Background: the back of a servo motor holds a resolver and its leads. They need a lid that comes off for service and keeps out dust and splashes (IP54).

From the sealing face, going back:
- The shaft's end turns at up to 18.6 mm.
- Six leads run round the resolver, up to 32 mm from the axis, at 9 mm.
- Total depth behind the face: 30 mm at most.

Joint:
- The body has a 75 mm centring bore, 3 mm deep.
- Four M4 threads lie on an 87 mm circle at 30°, 150°, 210° and 330°.
- A rubber gasket, 0.4 mm thick when squeezed, lies between.
- Four tie screws with 10 mm washers stand at x ±24, y ±38.8. They must stay reachable with the lid on.

Outline: within a 90 mm square. Temperature: up to 130 °C. Quantity: 12,000 a year.

A thin cup with a flange, needed 12,000 times a year, is a natural pressure die casting; A380 fills it well.

The cup is 23.6 mm deep with a 3.5 mm end wall. That leaves 1.5 mm behind the turning shaft. At the height of the leads its inside is about 33 mm from the axis, so they lie clear of the wall.

A 74.9 mm pilot, 2.5 mm long, centres the cover. With the gasket squeezed it enters by 2.1 mm and does not touch the bottom of the 3 mm bore. Pilot and sealing face are turned, so that the face is flat and presses the gasket evenly.

The flange is 4.5 mm thick, with a lug round each 4.5 mm screw hole. Notches of 5.3 mm radius pass the tie screws' washers with 0.3 mm to spare, so the cover comes off without loosening the motor's body. The flat at the top of the flange is for the gate.

The part in FreeCAD (millimetres):

```python
"""Rear cover."""

import FreeCAD as App
import Part
from FreeCAD import Vector
from math import acos, asin, atan2, cos, degrees, hypot, radians, sin, sqrt, tan

REAR_END = 199
MOTOR_END = 223
STOCK = 0.5
DRAFT = 1.5
CORE_DRAFT = 1.7
LEAD = 0.4  # lead-in chamfers
FLANGE = 89
TIE_X = 24
TIE_Y = 38.8
GASKET_SQUEEZED = 0.4
COVER_AT = REAR_END + GASKET_SQUEEZED
COVER_L, COVER_T, COVER_WALL = MOTOR_END - COVER_AT, 4.5, 3.5
COVER_D, COVER_CUP_D, COVER_EDGE_R = 86, 74, 5
COVER_TAB_W, COVER_TAB_TOP = 26, 44.5  # a flat for the gate
COVER_PILOT_D = 75
COVER_PILOT_L = 2.5
COVER_PLAY = 0.1
COVER_CIRCLE = 87
COVER_SCREWS_AT = (30, 150, 210, 330)
COVER_LUG_R = 5.5
COVER_HOLE = 4.5
TIE_NOTCH_R = 5.3


def polar(r, angle):
    return r * cos(radians(angle)), r * sin(radians(angle))


def drop(length, angle):
    return length * tan(radians(angle))


TIES = [(i * TIE_X, j * TIE_Y) for i in (1, -1) for j in (1, -1)]
COVER_SCREWS = [polar(COVER_CIRCLE / 2, a) for a in COVER_SCREWS_AT]


def corner_arcs(points):
    """For each corner (r, z) or (r, z, radius): its point, or the start, middle and end of its rounding."""
    arcs = []
    for before, corner, after in zip(points[-1:] + points[:-1], points, points[1:] + points[:1]):
        tip = Vector(corner[0], 0, corner[1])
        back = (Vector(before[0], 0, before[1]) - tip).normalize()
        ahead = (Vector(after[0], 0, after[1]) - tip).normalize()
        if len(corner) == 3:
            half = back.getAngle(ahead) / 2
            arcs.append([tip + back * (corner[2] / tan(half)),
                         tip + (back + ahead).normalize() * (corner[2] * (1 / sin(half) - 1)),
                         tip + ahead * (corner[2] / tan(half))])
        else:
            arcs.append([tip])
    return arcs


def round_piece(points):
    """A round piece about Z, from corners (r, z) or (r, z, radius)."""
    arcs = corner_arcs(points)
    edges = []
    for arc, following in zip(arcs, arcs[1:] + arcs[:1]):
        if len(arc) == 3:
            edges.append(Part.Arc(*arc).toShape())
        edges.append(Part.LineSegment(arc[-1], following[0]).toShape())
    return Part.Face(Part.Wire(edges)).revolve(Vector(0, 0, 0), Vector(0, 0, 1), 360)


def cover_outline(shrink, z):
    """The flange's outline at height z, moved inward by shrink."""
    rim = COVER_D / 2 - shrink

    def at(radius, angle):
        return Vector(*polar(radius, angle), z)

    def half_angle(distance, radius):
        """Half the angle of the rim that a circle centred at this distance covers."""
        return degrees(acos((rim ** 2 + distance ** 2 - radius ** 2) / (2 * rim * distance)))

    # each interruption of the rim: its angle, half its width in degrees, the radius at its middle
    lug = COVER_LUG_R - shrink
    stops = [(a, half_angle(COVER_CIRCLE / 2, lug), COVER_CIRCLE / 2 + lug) for a in COVER_SCREWS_AT]
    notch = TIE_NOTCH_R + shrink
    for x, y in TIES:  # the tie screws' heads stay free
        distance = hypot(x, y)
        stops.append((degrees(atan2(y, x)) % 360, half_angle(distance, notch), distance - notch))
    side, top, corner = COVER_TAB_W / 2 - shrink, COVER_TAB_TOP - shrink, 2
    stops.append((90, degrees(asin(side / rim)), None))
    stops.sort(key=lambda stop: stop[0])

    edges = []
    for i, (angle, half, middle) in enumerate(stops):
        start, end = at(rim, angle - half), at(rim, angle + half)
        if middle is None:  # the tab
            x, y, k = side - corner, top - corner, corner / sqrt(2)
            edges += [
                Part.LineSegment(start, Vector(side, y, z)).toShape(),
                Part.Arc(Vector(side, y, z), Vector(x + k, y + k, z), Vector(x, top, z)).toShape(),
                Part.LineSegment(Vector(x, top, z), Vector(-x, top, z)).toShape(),
                Part.Arc(Vector(-x, top, z), Vector(-x - k, y + k, z), Vector(-side, y, z)).toShape(),
                Part.LineSegment(Vector(-side, y, z), end).toShape(),
            ]
        else:
            edges.append(Part.Arc(start, at(middle, angle), end).toShape())
        following = stops[(i + 1) % len(stops)]
        until = following[0] - following[1] + (360 if i == len(stops) - 1 else 0)
        edges.append(Part.Arc(end, at(rim, (angle + half + until) / 2), at(rim, until)).toShape())
    return Part.Wire(edges)


def cover_casting():
    cup, pilot, tip = COVER_CUP_D / 2, COVER_PILOT_D / 2 + STOCK, -COVER_PILOT_L - STOCK
    inside = cup - COVER_WALL
    flange = Part.makeLoft([cover_outline(drop(z + STOCK, 2 * DRAFT), z) for z in (-STOCK, COVER_T)], True, True)
    body = round_piece([(0, tip), (pilot, tip), (pilot + 0.2, 0), (cup + 1, 0), (cup + 1, COVER_T), (cup, COVER_T, 0.8),
                        (cup - drop(COVER_L, DRAFT), COVER_L, COVER_EDGE_R), (0, COVER_L)])
    core = round_piece([(0, tip), (inside + 0.4, tip),
                        (inside + 0.4 - drop(COVER_L, 2 * CORE_DRAFT), COVER_L - COVER_WALL, COVER_EDGE_R - COVER_WALL),
                        (0, COVER_L - COVER_WALL)])
    return flange.fuse(body).removeSplitter().cut(core)


r = (COVER_PILOT_D - COVER_PLAY) / 2
cover = cover_casting()
cover = cover.cut(round_piece([(FLANGE, 0), (r, 0), (r, LEAD - COVER_PILOT_L), (r - LEAD, -COVER_PILOT_L),
                               (0, -COVER_PILOT_L), (0, -COVER_T), (FLANGE, -COVER_T)]))
for x, y in COVER_SCREWS:
    cover = cover.cut(Part.makeCylinder(COVER_HOLE / 2, 3 * COVER_T, Vector(x, y, -COVER_T)))

result = cover.removeSplitter()
Part.show(result)
```
